- Fairing on the front of a thruster's hub, in the water drawn to the propeller.
- Datum: the flat front face of the hub, 43 mm across, with a 19 mm bore in its middle.
- The same two screws must hold the fairing and the hub's grille. Their M3 threads start 16 mm behind the datum, are 5 mm deep, and lie 13.5 mm either side of the axis.
- A 6 mm motor cable crosses the datum face 17 mm above the axis, leaning outward by 11 degrees. Its centreline turns straight up 11 mm ahead of the face.
- The cable is already fitted when the fairing goes on from the front.
- River water, weed, light knocks. 300 a year.

Water should meet the hub without a step, so the cone starts at the hub's 43 mm and rounds off over 28 mm.

The cable decides the rest. It cannot be threaded through, so a 7 mm slot, open at the top and at the back, lets the cone slide on from the front. The slot runs 14 mm forward, which is the cable's turning point plus half its thickness.

A 2 mm spigot, 18.7 mm across, enters the hub's bore and centres the cone. The screws then need no close fit and get 3.4 mm holes. Their heads seat 4 mm ahead of the datum in 6.4 mm counterbores: 4 + 16 + 5 = 25 mm, a standard M3 length that fills the thread.

Curve, slot and deep counterbores come out of one sintering in PA12 without a tool.

CAD program (FreeCAD, mm):

```python
"""Nose cone. z runs aft along the hub's axis, y up; the datum, the hub's front face, lies at z = -16."""

import FreeCAD as App
import Part
from FreeCAD import Vector

SIDES = (1, -1)  # either side of the axis
POD_D = 43
GRILLE_L, GRILLE_BORE, NOSE_L, NOSE_SCREW_X, NOSE_SEAT_Z = 16, 19, 28, 13.5, -20
LEAD_SLOT = 7
LEAD_BED = 10.8


def lathe(profile):
    """Revolves a profile of (radius, z) about z."""
    points = [Vector(r, 0, z) for r, z in profile]
    section = Part.Face(Part.makePolygon(points + points[:1]))
    return section.revolve(Vector(0, 0, 0), Vector(0, 0, 1), 360)


def bore(points, d, z0, z1):
    """Holes along z from z0 to z1."""
    return [Part.makeCylinder(d / 2, abs(z1 - z0), Vector(x, y, min(z0, z1))) for x, y in points]


def ogive(radius, z, length):
    lines = Part.makePolygon([Vector(0, 0, z + length), Vector(0, 0, z), Vector(radius, 0, z)])
    curve = Part.BezierCurve()
    curve.setPoles([
        Vector(radius, 0, z),
        Vector(radius, 0, z + 0.55 * length),
        Vector(0.35 * radius, 0, z + length),
        Vector(0, 0, z + length),
    ])
    section = Part.Face(Part.Wire(lines.Edges + [curve.toShape()]))
    return section.revolve(Vector(0, 0, 0), Vector(0, 0, 1), 360)


screws, spigot = [(side * NOSE_SCREW_X, 0) for side in SIDES], GRILLE_BORE / 2 - 0.15
cone = ogive(POD_D / 2, -GRILLE_L, -NOSE_L)
cone = cone.fuse(lathe([(0, -GRILLE_L), (spigot, -GRILLE_L), (spigot, 1.5 - GRILLE_L), (spigot - 0.5, 2 - GRILLE_L), (0, 2 - GRILLE_L)]))
cone = cone.removeSplitter()
cone = cone.cut(Part.makeBox(LEAD_SLOT, 20, 16, Vector(-LEAD_SLOT / 2, LEAD_BED, 2 - GRILLE_L - 16)))  # way for the lead
for hole in bore(screws, 3.4, -GRILLE_L, NOSE_SEAT_Z) + bore(screws, 6.4, NOSE_SEAT_Z, -GRILLE_L - NOSE_L):
    cone = cone.cut(hole)

result = cone.removeSplitter()
Part.show(result)
```
